- A toy robot carries a removable tray between its two hands. This is the left one.
- Datum: axis of the tray's plug, running left to right; sideways distances are from the robot's middle plane. The forearm's places are given with the robot upright.
- Plug: 12.5 mm square, pushed in from outside until its flange meets the hand 48.2 mm out. A tray bracket stands inboard, up to 38.1 mm out.
- Tray: two ribs rest on the hand 12.3 mm above the datum, 4 mm ahead of and behind it.
- Forearm: ends in a flat face 43 mm out. It has a screw hole 14.8 mm behind and 7.8 mm below the datum, for a 2 mm screw from inside, and a round peg, 2.7 mm across and 2.6 mm long, 13.6 mm behind and 1.1 mm below. The forearm slopes down to the front by 32°; 2.7 mm back along it from the peg's axis ends a cuff that stands out to 51.2 mm.
- The robot leans 5° forward in use; the tray must then be level.
- Load: 3.3 N, 22 mm ahead of the datum, possibly all on one hand.
- 100,000 a year, indoors.

The whole load on one hand turns it about its wrist screw, which the lean puts 15.4 mm behind the datum, with 3.3 × (22 + 15.4) ≈ 123 N mm. One screw would let it twist, so the forearm's peg, 6.8 mm away, takes the moment with about 18 N. It is pressed into a hexagonal hole, 2.6 mm across flats: the peg bears on six lines, which forgives small errors in size.

The hand is an ABS moulding that opens sideways, along the plug. It is a ring, 21.6 by 24.6 mm and 9.9 mm thick, turned back by 5° so that the square stands level in use. The opening is 12.9 mm at the outside and narrows slightly inward with the draft. The top is flat for the tray's ribs.

A solid ring would sink as it cools. It is hollowed 6.6 mm deep from the inner side, with an outer wall of 1.5 mm and another round the opening. This leaves 1.5 mm under the 1.8 mm recess in the outer face. A hollow of 4.5 mm would leave 3.6 mm of solid ABS there, and up to 5.4 mm ahead of and behind the opening, and the ring would still sink. Ahead of and behind the opening a bar 7.2 mm wide interrupts the recess, and 3.3 mm would remain. There the hollow goes 7.8 mm deep over the middle 5.2 mm, which leaves 1.5 mm under the bar's 0.6 mm groove. A tab reaches back over the forearm's face and carries a boss for the screw. The boss is 5 mm across, with 1.7 mm round its hole; at 8.2 mm across it would have 3.3 mm there and sink. The tab would sink too, as 4.2 mm of solid ABS, so it has a pocket from the inner side between the peg's hole and the boss, 2.7 mm deep, which leaves 1.5 mm over it. The pocket widens toward the ring, where the most ABS would remain. Between the peg's hole and the ring's hollow there is no room for another: up to 3.3 mm stays solid there, and a slight sink mark may show on the tab. Under the tab only the inner half of the mould can form the ring's rear wall. With the 1° taper of the other walls it would catch there by 0.08 mm over 4.7 mm. So 0.13 mm is taken off the wall there at the inner face, running out to nothing at the tab, which gives it 0.6° the right way.

CAD program (CadQuery, mm):

```python
"""Left hand, drawn with the robot upright: X to the rear, Y up, Z outward from the robot's middle plane.
The axis of the tray's plug, the brief's datum, runs along Z through HAND."""

import math
import cadquery as cq


def toward(start, length, angle):
    return start[0] + length * math.cos(math.radians(angle)), start[1] + length * math.sin(math.radians(angle))


def laid(origin, angle, points):
    """Points given along and across a line that leaves origin at angle."""
    return [(*toward(toward(origin, p[0], angle), p[1], angle + 90), *p[2:]) for p in points]


def rect(x0, x1, y0, y1, r=0.4):
    return [(x0, y0, r), (x1, y0, r), (x1, y1, r), (x0, y1, r)]


ELBOW = (-16.4, 174.4)
WRIST = (-41, 153.5)
HAND = (-55.8, 161.3)
LEAN = 5  # forward about the axle, as it balances: the tray is then level
DRAFT = 1
RIB_DRAFT = 0.6
PILOT = 1.6
FORE_ANGLE, FORE_LENGTH, WRIST_CUFF = 212, 22.7, 4
WRIST_TAB = laid(ELBOW, FORE_ANGLE, [(FORE_LENGTH + WRIST_CUFF + 0.15, -5.4, 0.4), (37, -5.4, 0.4), (37, 3, 0.4), (FORE_LENGTH + WRIST_CUFF + 0.15, 4.6, 0.4)])
WRIST_PEG, WRIST_PEG_D, WRIST_PEG_L = laid(ELBOW, FORE_ANGLE, [(29.4, -1.6)])[0], 2.6, 2.6  # with the screw it takes the tray's moment
WRIST_POCKET = [(-45, 154.5, 0.4), (-39.5, 156.6, 0.4), (-39.5, 157.6, 0.4), (-45, 157.6, 0.4)]  # in the tab, between the peg's hole and the screw's boss
HAND_IN, WRIST_SPLIT, HAND_OUT, HAND_OPENING = 38.3, 43, 48.2, 12.6
HAND_RING = laid(HAND, -LEAN, [(-7.2, -12.3, 1.5), (10.8, -12.3, 6), (10.8, 12.3, 6), (-7.2, 12.3, 1.5), (-10.8, 8.6, 1.5), (-10.8, -8.6, 1.5)])


def bends(outline):
    """For each corner: the directions in and out, and the angle that it turns by."""
    ways = [(cq.Vector(*b[:2]) - cq.Vector(*a[:2])).normalized() for a, b in zip(outline, outline[1:] + outline[:1])]
    return [(a, b, math.atan2(a.cross(b).z, a.dot(b))) for a, b in zip(ways[-1:] + ways, ways)]


def fitted(outline):
    """The outline with radii that its sides have room for."""
    need = [p[2] * math.tan(turn / 2) for p, (_, _, turn) in zip(outline, bends(outline))]
    share = [min(1, (math.dist(outline[k - 1][:2], p[:2]) - 0.1) / (need[k - 1] + need[k])) for k, p in enumerate(outline)]
    return [(*p[:2], p[2] * min(a, b)) for p, a, b in zip(outline, share, share[1:] + share[:1])]


def inset(outline, by):
    """The outline, convex and counterclockwise, moved inward."""
    outline, out = fitted(outline), []
    for p, (a, b, turn) in zip(outline, bends(outline)):
        move = (b - a).normalized() * (by / math.cos(turn / 2))
        out.append((p[0] + move.x, p[1] + move.y, max(p[2] - by, min(p[2], 0.3))))
    return out


def contour(outline, z):
    """The outline as lines and arcs at the height z."""
    outline, arcs = fitted(outline), []
    for p, (a, b, turn) in zip(outline, bends(outline)):
        corner, leg = cq.Vector(p[0], p[1], z), p[2] * math.tan(turn / 2)
        arcs.append((corner - a * leg, corner + (b - a).normalized() * (p[2] * (1 / math.cos(turn / 2) - 1)), corner + b * leg))
    edges = []
    for arc, after in zip(arcs, arcs[1:] + arcs[:1]):
        edges += [cq.Edge.makeThreePointArc(*arc), cq.Edge.makeLine(arc[2], after[0])]
    return cq.Wire.assembleEdges(edges)


def pad(outline, z0, z1, edge=0, draft=DRAFT):
    """A drafted extrusion from z0 to z1, its far edge rounded over edge."""
    way, slope = math.copysign(1, z1 - z0), math.tan(math.radians(draft))
    height = abs(z1 - z0) - edge
    wires = [contour(inset(outline, h * slope), z0 + way * h) for h in (0, height)]
    body = cq.Solid.makeLoft(wires, True)
    if not edge:
        return cq.Workplane(obj=body)
    turns = [math.radians(t) for t in (5, 22, 39, 56, 73, 88)]
    rows = [((math.cos(turns[0]) - math.cos(t)) / (math.cos(turns[0]) - math.cos(turns[-1])), (math.sin(t) - math.sin(turns[0])) / (math.sin(turns[-1]) - math.sin(turns[0]))) for t in turns[1:]]
    crown = cq.Solid.makeLoft([wires[1]] + [contour(inset(outline, height * slope + edge * f), z0 + way * (height + edge * g)) for f, g in rows])
    faces = [f for f in body.Faces() + crown.Faces() if abs(f.Center().z - z0 - way * height) > 1e-4]
    return cq.Workplane(obj=cq.Solid.makeSolid(cq.Shell.makeShell(faces)).fix())


def post(at, d, z0, z1, edge, draft=RIB_DRAFT):
    """A round boss, d across at z0 and narrower at z1."""
    tip = d / 2 - (z1 - z0) * math.tan(math.radians(draft))
    cone = cq.Solid.makeCone(d / 2, tip, z1 - z0, cq.Vector(*at, z0))
    return cq.Workplane(obj=cone).edges(">Z").fillet(edge)


def cored(at, d, z0, z1, lead=0.2):
    """A deep hole with draft. lead: a lead-in at the hole's mouth z0."""
    r = d / 2
    end = r - (z1 - z0 - lead) * math.tan(math.radians(RIB_DRAFT))
    return (
        cq.Workplane("XZ", origin=(*at, 0))
        .polyline([(0, z0), (r + lead, z0), (r, z0 + lead), (end, z1), (0, z1)])
        .close()
        .revolve(360, (0, 0, 0), (0, 1, 0))
    )


def hexagon(flats, z0, z1, at, draft=0):
    """flats holds at z1; with draft it is wider at z0."""
    wide = flats + 2 * (z1 - z0) * math.tan(math.radians(draft))
    return (
        cq.Workplane("XY", origin=(*at, z0))
        .polygon(6, 2 * wide / math.sqrt(3))
        .workplane(offset=z1 - z0)
        .polygon(6, 2 * flats / math.sqrt(3))
        .loft(ruled=True)
    )


def square(side, r):
    return laid(HAND, -LEAN, rect(-side / 2, side / 2, -side / 2, side / 2, r))


hand = pad(HAND_RING, HAND_IN, HAND_OUT, 0.9)

# under the tab the mould's inner half forms the ring's rear wall, which tapers the other way there; the 3 degrees are for the edges where the halves shut on each other
under_tab = pad(WRIST_TAB, WRIST_SPLIT, HAND_IN - 1, draft=-3).cut(
    pad(inset(HAND_RING, 0.025), HAND_OUT, HAND_IN - 2, draft=RIB_DRAFT)
)
hand = (
    hand.cut(under_tab, clean=False)
    .union(pad(WRIST_TAB, WRIST_SPLIT, HAND_OUT - 1), clean=False)
    .union(post(WRIST, 5, WRIST_SPLIT, HAND_OUT + 1.6, 0.8), clean=False)
    .cut(pad(square(HAND_OPENING + 0.3, 0.6), HAND_OUT + 1, HAND_IN - 1, draft=RIB_DRAFT), clean=False)
    .cut(hexagon(WRIST_PEG_D, WRIST_SPLIT, WRIST_SPLIT + WRIST_PEG_L + 0.2, WRIST_PEG, RIB_DRAFT), clean=False)
)

outer_recess = (
    pad(inset(HAND_RING, 1.4), HAND_OUT + 0.2, HAND_OUT - 1.8, draft=3)
    .cut(pad(square(HAND_OPENING + 3, 2), HAND_OUT - 2, HAND_OUT + 1, draft=3))
    .cut(pad(laid(HAND, -LEAN, rect(-13, 13, -3.6, 3.6)), HAND_OUT - 2, HAND_OUT + 1, draft=3))
)
hand = hand.cut(outer_recess, clean=False)
for x0, x1 in ((5, 13), (-13, -5)):
    hand = hand.cut(pad(laid(HAND, -LEAN, rect(x0, x1, -2.6, 2.6)), HAND_OUT + 0.2, HAND_OUT - 0.6), clean=False)
hand = hand.cut(pad(laid(HAND, -LEAN, rect(-14, -10.4, -3, 3)), HAND_OUT + 1, HAND_IN - 1, draft=RIB_DRAFT), clean=False)

hollow = pad(inset(HAND_RING, 1.5), HAND_IN, HAND_IN + 6.6, draft=RIB_DRAFT).cut(
    pad(square(HAND_OPENING + 2.6, 1.8), HAND_OUT, HAND_IN - 1, draft=RIB_DRAFT)
)
hand = hand.cut(hollow, clean=False).cut(cored(WRIST, PILOT, WRIST_SPLIT, HAND_OUT + 0.4), clean=False)

# the hollow goes deeper under the outer face's two bars, and the tab has its pocket: 1.5 mm stays over each
for x0, x1 in ((7.6, 9.2), (-9.2, -7.6)):
    hand = hand.cut(pad(laid(HAND, -LEAN, rect(x0, x1, -2.6, 2.6)), HAND_IN, HAND_IN + 7.8, draft=RIB_DRAFT), clean=False)
hand = hand.cut(pad(WRIST_POCKET, WRIST_SPLIT, WRIST_SPLIT + 2.7, draft=RIB_DRAFT), clean=False)

result = hand
```
